At the tail of a hollow Morse 3 shank, grease has to be kept in, and the tailstock screw needs something solid to push when it ejects the tool. The shank's flat rear face is 18.9 mm across and opens in a 60° cone from 15 mm, then a 13 mm recess to 3.5 mm deep, then an M12 × 1.75 thread to 20 mm deep; a turning spindle ends 58.9 mm inside. The closure must end 6 mm behind the rear face, stay within that face's diameter, pass the ejecting push to the shank and not to the spindle, and come out with hand tools for greasing; 4,000 a year.

Ejection decides the form: a head that seats on the shank's face, so the push never reaches the thread or the spindle. The head is 17.5 mm across and 6 mm long, and bears on the ring outside the 15 mm cone, 64 mm² of steel.

Below it, 14 mm of M12 shank leaves 45 mm to the spindle. A relief 9.5 mm in diameter and 4 mm long carries the thread past the 3.5 mm recess and lets the head seat. About 8.7 mm of full thread remains, five turns, ample for a plug that only holds grease.

I turn and thread it from C45 bar, broach the socket and blacken it. The socket takes a 6 mm key and is 6 mm deep, sunk in the head so nothing projects. Its pilot hole goes 1 mm deeper to give the broach's chips somewhere to go. The head's outer edge has a 2 mm radius.

The model, in CadQuery:

```python
"""Rear plug."""

from math import cos, radians, tan
import cadquery as cq

PLUG_THREAD = 12
PLUG_D, PLUG_HEAD_L, PLUG_R = 17.5, 6, 2
PLUG_L, PLUG_RELIEF_D, PLUG_RELIEF_W = 14, 9.5, 4
SOCKET_AF, SOCKET_L, PILOT_D, PILOT_L = 6.05, 6, 6.2, 7  # for a key of 6
DRILL_ANGLE = 118


def cone_l(large_d, small_d, half_angle):
    """Length of a cone between two diameters."""
    return (large_d - small_d) / 2 / tan(radians(half_angle))


plug = (
    cq.Workplane("XZ")
    .moveTo(0, PLUG_HEAD_L)
    .lineTo(PLUG_D / 2 - PLUG_R, PLUG_HEAD_L)
    .tangentArcPoint((PLUG_D / 2, PLUG_HEAD_L - PLUG_R), relative=False)
    .lineTo(PLUG_D / 2, 0)
    # threaded shank
    .lineTo(PLUG_RELIEF_D / 2, 0)
    .lineTo(PLUG_RELIEF_D / 2, -PLUG_RELIEF_W)
    .lineTo(PLUG_THREAD / 2, -PLUG_RELIEF_W)
    .lineTo(PLUG_THREAD / 2, cone_l(PLUG_THREAD, PLUG_RELIEF_D, 45) - PLUG_L)
    .lineTo(PLUG_RELIEF_D / 2, -PLUG_L)
    .lineTo(0, -PLUG_L)
    .close()
    .revolve(360, (0, 0), (0, 1))
)

# hexagon socket over its pilot hole
pilot = (
    cq.Workplane("XZ", origin=(0, 0, PLUG_HEAD_L))
    .polyline([
        (0, 0),
        (PILOT_D / 2, 0),
        (PILOT_D / 2, -PILOT_L),
        (0, -PILOT_L - cone_l(PILOT_D, 0, DRILL_ANGLE / 2)),
    ])
    .close()
    .revolve(360, (0, 0), (0, 1))
)
socket = (
    cq.Workplane("XY", origin=(0, 0, PLUG_HEAD_L))
    .polygon(6, SOCKET_AF / cos(radians(30)))
    .extrude(-SOCKET_L)
)

result = plug.cut(pilot).cut(socket)
```
